Between a food conveyor's tube and its gearbox sits a plate that keeps grain and wash water out of the drive.

Distances are along the shaft, from the tube flange's outer face.
- Tube flange: 200 mm across, bore 108.3 mm, 6 mm deep. Steel washers 1.6 mm thick, round the bolts in the holes of a soft gasket, hold the plate 1.6 mm off it.
- Gearbox flange: 200 mm across, with a centring recess 130 mm in diameter and 5 mm deep.
- Four M10 bolts on a 165 mm circle pass through everything.
- The shaft is 35 mm in diameter from 4 mm inside the tube to 18 mm outside it, and turns at 140 rpm.
- A lip seal 35 x 52 x 7 is fitted from the product's side.
- The plate must centre the gearbox on the tube.
- 70 °C washing. 120 a year.

Centring and sealing both need true diameters on one axis, so this is a turned part, in 304 stainless, with four 11 mm holes drilled afterwards.

The plate is 200 mm across and 6 mm thick. On the gearbox side a 129.96 mm register stands out 4 mm and fits the 130 mm recess without touching its floor. On the tube side a 107.7 mm spigot, 3.6 mm high, crosses the 1.6 mm gap and enters the bore by 2 mm, with 0.3 mm a side.

The seal's seat is 52 mm in diameter and 7.5 mm deep, opening towards the product. Pressure from that side pushes the seal onto its shoulder, not out. The shoulder is 4 mm wide, round a 44 mm hole that clears the shaft by 4.5 mm. The register puts 6.1 mm of metal behind the seat. Chamfers of 0.5 mm lead in seal, spigot and register.

The model, in FreeCAD:

```python
"""Seal plate. Its face towards the tube is z = 0, 1.6 mm outside the tube flange's outer face; +z points into the tube."""

import math

import FreeCAD as App
import Part
from FreeCAD import Vector

M10_HOLE = 11
SHIM_T = 1.6
GASKET_GAP = SHIM_T
TUBE_D = 114.3
TUBE_WALL = 3
BORE = TUBE_D - 2 * TUBE_WALL
SPIGOT_D, SPIGOT_H = BORE - 0.6, GASKET_GAP + 2
FOOT_D, FOOT_HOLES = 200, (165 / 2, 45, 360, 4)  # radius, start angle, sweep, count
SEAL_PLATE_T = 6
REGISTER_D, REGISTER_H = 130, 4
PLATE_REGISTER_D = REGISTER_D - 0.04  # h7
SEAT_D = 52
SEAL_DEPTH = 7.5
LEAD_IN = 0.5
SHAFT_HOLE = 44


def edges_at(shape, z):
    return [e for e in shape.Edges if all(abs(v.Z - z) < 1e-5 for v in e.Vertexes)]


bottom = -(SEAL_PLATE_T + REGISTER_H)

plate = Part.makeCylinder(FOOT_D / 2, SEAL_PLATE_T, Vector(0, 0, -SEAL_PLATE_T))
spigot = Part.makeCylinder(SPIGOT_D / 2, SPIGOT_H)
register = Part.makeCylinder(PLATE_REGISTER_D / 2, -bottom, Vector(0, 0, bottom))
plate = plate.multiFuse([spigot, register]).removeSplitter()
plate = plate.makeChamfer(LEAD_IN, edges_at(plate, bottom))

seat = Part.makeCylinder(SEAT_D / 2, SEAL_DEPTH, Vector(0, 0, SPIGOT_H - SEAL_DEPTH))
shaft_hole = Part.makeCylinder(SHAFT_HOLE / 2, SPIGOT_H - bottom, Vector(0, 0, bottom))
plate = plate.cut(seat.fuse(shaft_hole))
plate = plate.makeChamfer(LEAD_IN, edges_at(plate, SPIGOT_H))

radius, start, sweep, count = FOOT_HOLES
for i in range(count):
    a = math.radians(start + i * sweep / count)
    pos = Vector(radius * math.cos(a), radius * math.sin(a), bottom)
    plate = plate.cut(Part.makeCylinder(M10_HOLE / 2, SPIGOT_H - bottom, pos))

result = plate
Part.show(result)
```
